To roll the camera head of a sewer crawler, a pinion with 18 teeth of module 0.8 drives a gear on the head's spindle, 27.2 mm from the pinion's axis, at about 8 rpm in a dry, sealed room 44 mm across. Measured back from the spindle's 20 x 32 mm ball bearing, whose inner ring the gear must press without touching the outer one, the pinion's teeth lie at 8 to 13 mm and a circlip at 13; the 20 mm spindle has a flat, 9.3 from its axis, for a grub screw. A sensor behind the gear, 16 mm off the axis, must see a 3 x 2 magnet once a turn. A clutch limits the torque on the gear to 1.4 N m, and 200 gears are needed a year.

The centre distance fixes the teeth: 2 × 27.2 / 0.8 − 18 = 50. Their tips reach 41.6 mm, 1.2 clear of the room's wall.

The load is small. 1.4 N m at 20 mm radius is 70 N, and on a 5 mm face 70 / (5 × 0.8 × 0.41) = 43 MPa. Brass C360 carries that unhardened, turns and hobs quickly, and doesn't short-circuit the magnet's field as steel would.

The gear is 13 mm long, so it fills the space between bearing and circlip. The teeth take the rear 5 mm, and a hub 27 across takes the rest. Its last 0.5 mm is cut down to 23.8, which touches the inner ring only. A radial M3 hole, 5.5 mm behind the bearing, puts the grub screw on the spindle's flat. The rear face has a pocket, 3.1 across and 2 deep, for the magnet.

CAD program (build123d, mm):

```python
"""Roll gear. z = 0 is its rear face, against the circlip; z runs forward to the bearing, at 13."""

import math
from build123d import *

UP = (0, 0, 1)
DOWN = (0, 0, -1)
FORE = (1, 0, 0)
SIDES = (1, -1)  # left, right
B6804 = (20, 32, 7)
ROLL_BEARINGS = (-4, 30)
FINE_MODULE = 0.8
ROLL_TEETH = 50
FINE_BACKLASH = 0.08
FINE_W, ROLL_GEAR_X, ROLL_HUB_D, ROLL_SCREW_X = 5, -17, 27, -9.5
HOME_R = 16
HOME_MAGNET = (3, 2)


def corners(points):
    """A closed outline; a third number on a point chamfers that corner."""
    out = []
    for before, here, after in zip([points[-1], *points], points, [*points[1:], points[0]]):
        if len(here) == 2:
            out.append(here)
            continue
        for other in (before, after):
            share = here[2] / math.dist(here[:2], other[:2])
            out.append((here[0] + (other[0] - here[0]) * share, here[1] + (other[1] - here[1]) * share))
    return out


def outline(points):
    return Face(Wire.make_polygon(corners(points)))


def half_section(points):
    """The sketch of a turned piece, from (radius, z) points."""
    return Plane.XZ * outline(points)


def top_plane(z):
    return Plane.XY.offset(z)


def pocket(sketch, depth, into):
    extrude(sketch, depth, dir=into, mode=Mode.SUBTRACT)


def sink(section, mouths, out):
    """Round holes of a (radius, depth) section at each mouth; out points out of the face."""
    tool = Solid.revolve(half_section([(0, 0), *[(r, -depth) for r, depth in section]]), 360, Axis.Z)
    with Locations(*[Plane(mouth, z_dir=out) for mouth in mouths]):
        add(tool, mode=Mode.SUBTRACT)


def through(d, depth):
    return [(d / 2, 0), (d / 2, depth), (0, depth)]


def inner_ring_r(bearing):
    """A shoulder under this radius touches the inner ring only."""
    return bearing[0] / 2 + 0.16 * (bearing[1] - bearing[0])


def tooth_angle(r, pitch_r, teeth, backlash):
    """Half the angle that a 20 degree involute tooth fills at radius r."""
    pressure = math.radians(20)
    local = math.acos(min(pitch_r * math.cos(pressure) / r, 1))
    return math.pi / (2 * teeth) - backlash / (2 * pitch_r) + math.tan(pressure) - pressure - math.tan(local) + local


def tip_r(module, teeth):
    return module * (teeth + 2) / 2


def tooth_gaps(module, teeth, backlash, helix=0):
    """The sketch of all gaps of a gear that has a tooth on +x."""
    pitch_r = module * teeth / 2 / math.cos(math.radians(helix))
    root, tip = pitch_r - 1.25 * module, pitch_r + 1.1 * module
    foot = max(root, pitch_r * math.cos(math.radians(20)))

    def at(r, flank):
        angle = tooth_angle(r, pitch_r, teeth, backlash)
        angle = math.pi / teeth + flank * (math.pi / teeth - angle)
        return (r * math.cos(angle), r * math.sin(angle))

    edges = [Edge.make_three_point_arc(at(r, -1), at(r, 0), at(r, 1)) for r in (root, tip)]
    for flank in SIDES:
        edges.append(Edge.make_three_point_arc(at(foot, flank), at(pitch_r, flank), at(tip, flank)))
        if foot > root:
            edges.append(Edge.make_line(at(root, flank), at(foot, flank)))
    gap = Face(Wire(edges))
    return [Rot(0, 0, 360 * k / teeth) * gap for k in range(teeth)]


def cut_teeth(module, teeth, backlash, z0, z1):
    pocket([top_plane(z0) * gap for gap in tooth_gaps(module, teeth, backlash)], z1 - z0, UP)


def roll_gear_section():
    bore, tip, end = B6804[0] / 2, tip_r(FINE_MODULE, ROLL_TEETH), ROLL_BEARINGS[0] - ROLL_GEAR_X
    return [(bore, 0, 0.3), (tip, 0), (tip, FINE_W), (ROLL_HUB_D / 2, FINE_W), (ROLL_HUB_D / 2, end - 0.5), (inner_ring_r(B6804), end - 0.5), (inner_ring_r(B6804), end), (bore, end, 0.3)]


def at(place, *point):
    return [round(v, 3) for v in (place * Pos(*point)).position]


with BuildPart() as gear:
    revolve(half_section(roll_gear_section()))
    cut_teeth(FINE_MODULE, ROLL_TEETH, FINE_BACKLASH, 0, FINE_W)
    sink(through(3, ROLL_HUB_D / 2), [(ROLL_HUB_D / 2, 0, ROLL_SCREW_X - ROLL_GEAR_X)], FORE)
    sink(through(HOME_MAGNET[0] + 0.1, HOME_MAGNET[1]), [(0, -HOME_R, 0)], DOWN)

result = gear.part
```
